Three gears run in a shallow, greased pocket on the side of a robot's wrist. The pocket needs a cover that comes off for service. Datum: the first gear's axis, x toward the tool.

- Pocket edge: a 50 mm radius about the datum, joined by straight lines to 14 mm corners at (118, ±28).
- Sealing face: flat to an 82 mm radius about the datum, running out to a straight front edge at x 137, 144 mm wide.
- A rubber gasket, 1 mm thick, works at 0.8 mm.
- M5 threads: on a 63 mm radius at 90, 150, 210 and 270 degrees; at (64, ±56); at (127, ±48).
- Screw heads inside come to 1 mm below the sealing face.
- Weight counts at the wrist. Dust, splashes, knocks from sacks. 1,000 a year.

Nothing inside stands above the sealing face, so a flat plate will do, and aluminium keeps it light. I cut it by laser from 5052-H32 sheet and paint it.

Thickness is set by the gasket. Most screws are 63 to 64 mm apart, but along the front the pocket leaves a land only 5 mm wide, where no screw fits. The front pair is 96 mm apart, and the plate must press the rubber between them by its own stiffness. I make it 5 mm thick for that, which also resists knocks.

The outline follows the pocket at a distance: a 74 mm radius round the datum and 14 mm corners at (122, ±50). It stays on the flat part of the face at the back and ends 1 mm short of the front edge. Eight holes of 5.5 mm clear the M5 screws. With the gasket pressed, 1.8 mm is left over the screw heads inside.

CAD program (build123d, mm):

```python
"""Gear cover."""

import math
from build123d import *

CENTRE = [(0, 0)]


def ring(d, angles, at=(0, 0)):
    """Points on a bolt circle, at these angles or so many evenly spaced."""
    angles = [360 * k / angles for k in range(angles)] if isinstance(angles, int) else angles
    return tuple((at[0] + d / 2 * math.cos(math.radians(a)), at[1] + d / 2 * math.sin(math.radians(a))) for a in angles)


def grid(us, vs):
    return tuple((u, v) for u in us for v in vs)


CLEAR = {3: 3.4, 4: 4.5, 5: 5.5, 6: 6.6, 8: 9, 10: 11, 12: 13.5, 16: 17.5, 20: 22}
GEAR_COVER, GEAR_COVER_THICKNESS = ((0, 0, 74), (122, -50, 14), (122, 50, 14)), 5
GEAR_COVER_SCREWS = ring(126, (90, 150, 210, 270)) + grid((64,), (-56, 56)) + grid((127,), (-48, 48))  # the front pair presses the narrow land along the front edge


def spot(side, level, at=(0, 0)):
    return Vector({"X": (level, at[0], at[1]), "Y": (at[0], level, at[1]), "Z": (at[0], at[1], level)}[side[-1]])


def plane_at(side, level):
    """The sketch plane across that side's axis."""
    u, v = spot(side, 0, (1, 0)), spot(side, 0, (0, 1))
    return Plane(spot(side, level), u, u.cross(v))


def sketch(shape):
    """A circle of that diameter, or an outline of tangent lines and arcs."""
    with BuildSketch(mode=Mode.PRIVATE) as drawn:
        if isinstance(shape, (int, float)):
            Circle(shape / 2)
        else:
            runs = []
            for a, b in zip(shape, (*shape[1:], shape[0])):
                out = math.degrees(math.atan2(b[1] - a[1], b[0] - a[0]) - math.acos((a[2] - b[2]) / math.dist(a[:2], b[:2])))
                runs.append([Vector(ring(2 * c[2], [out], c)[0]) for c in (a, b)])
            with BuildLine():
                for (start, end), (following, _) in zip(runs, runs[1:] + runs[:1]):
                    Line(start, end)
                    if (following - end).length > 1e-6:
                        TangentArc(end, following, tangent=end - start)
            make_face()
    face = drawn.face()
    return face if face.normal_at().Z > 0 else -face


def slab(side, start, end, shape, at=CENTRE, edge=0, foot=0, draft=0):
    """A sketch extruded from one level to another at each place; edge rounds its far end and foot its near end."""
    with BuildPart(mode=Mode.PRIVATE) as part:
        face, along = plane_at(side, start) * sketch(shape), spot(side, end - start).normalized()
        extrude(face if face.normal_at().dot(along) > 0 else -face, abs(end - start), taper=draft)
        for radius, k in ((edge, -1), (foot, 0)):
            if radius:
                fillet(part.faces().sort_by(Axis((0, 0, 0), along))[k].edges(), radius)
    return [Pos(spot(side, 0, p)) * part.solid() for p in at]


def cut(solids):
    add(solids, mode=Mode.SUBTRACT)


with BuildPart() as cover:
    add(slab("Y", 0, GEAR_COVER_THICKNESS, GEAR_COVER))
    cut(slab("Y", 0, GEAR_COVER_THICKNESS, CLEAR[5], GEAR_COVER_SCREWS))

result = cover.part
```
